We need the front corner post of a steel cabinet, one left and one right, 1,200 a year. It carries a door and passes load down to a foot. When someone pulls the loaded hood forward, the two front posts carry nearly all of it: allow 1,400 N each.

Measure from the cabinet's front plane, its outer side face and its lower edge. The post is 800 high. Behind it the side panel begins, with a 20 mm deep flange whose front face is 59 back. Two hinge pads, each 56.6 wide, 80 high and 2 thick, must be held by both their upright edges, 18 to 20 in from the outer face, centred 137 and 607 up. The tab of a cross rail closes the post's inner side at the top, 20 in. At the bottom a foot plate of 25 x 40 x 8 needs two walls at right angles to be welded to. Its 40 mm side runs along the outer side face, and the foot stands under its middle. The door weighs about 75 N and pulls each hinge with some 46 N. The corner shows, and is powder coated.

The hinge pads settle the section: they need a wall at each upright edge, and the outer face has to be closed. A channel open toward the cabinet's inside does both. I fold it from 1.2 mm DC01, 59 wide and 800 high with two 20 mm flanges. Less two walls, 59 leaves exactly the 56.6 mm of the pads, and the flanges end level with the pads' inner face and the rail's tab.

The rear flange lies flat against the side panel's flange, so the two can be spot welded. The web and the front flange give the foot plate its two walls.

Strength is no concern: the section is about 114 mm², so 1,400 N gives 12 MPa in plain compression. The foot stands about 9 mm further in and 8 mm further forward than the section's centroid, which adds 49 and 6 MPa of bending. That makes 67 MPa at the front flange's free edge, about half of the 140 MPa that DC01 stands before it yields. A closed tube would be stiffer, but there'd be no way in to weld the pads or the foot plate. There are no holes, so the same piece serves left and right. Laser and press brake need no special tool.

The part in build123d (millimetres):

```python
"""Front stile, drawn lying on its outer side face. The origin is the centre of that face;
y runs up the post and z toward the cabinet's inside."""

from build123d import *

T = 1.2  # all steel panels; every bend has an inside radius of one thickness
FOOT = 10
BASE = 810
CAB_Y = 63
SEAM_F = 122
STILE = 20
CAB_H = BASE - FOOT


def pan(length, width, t=T, **edges):
    """A sheet on z = 0, to outside sizes, whose named edges are folded up.
    Each edge is (height, lip turned in or, if negative, out, length left off at both ends)."""
    turns = {"east": 0, "north": 90, "west": 180, "south": 270}
    flat = {a: (width if a % 180 else length) / 2 - (2 * t if e in edges else 0) for e, a in turns.items()}
    with BuildPart() as sheet:
        with Locations((-flat[180], -flat[270])):
            Box(flat[0] + flat[180], flat[90] + flat[270], t, align=Align.MIN)
        for edge, sizes in edges.items():
            height, lip, trim = (*sizes, 0, 0)[:3]
            a = turns[edge]
            x, start, end = flat[a] + 1.5 * t, flat[(a + 90) % 360] - trim, flat[(a + 270) % 360] - trim
            tip = [(x, height - t / 2), (x - lip + (t if lip > 0 else -t) / 2, height - t / 2)] if lip else [(x, height)]
            with BuildSketch(Plane(Rot(0, 0, a) * Plane.XZ.offset(-start).location)):
                with BuildLine():
                    FilletPolyline((x - 3 * t, t / 2), (x, t / 2), *tip, radius=1.5 * t)
                trace(line_width=t)
            extrude(amount=start + end)
    return sheet.part


result = pan(SEAM_F - CAB_Y, CAB_H, east=(STILE,), west=(STILE,))
```
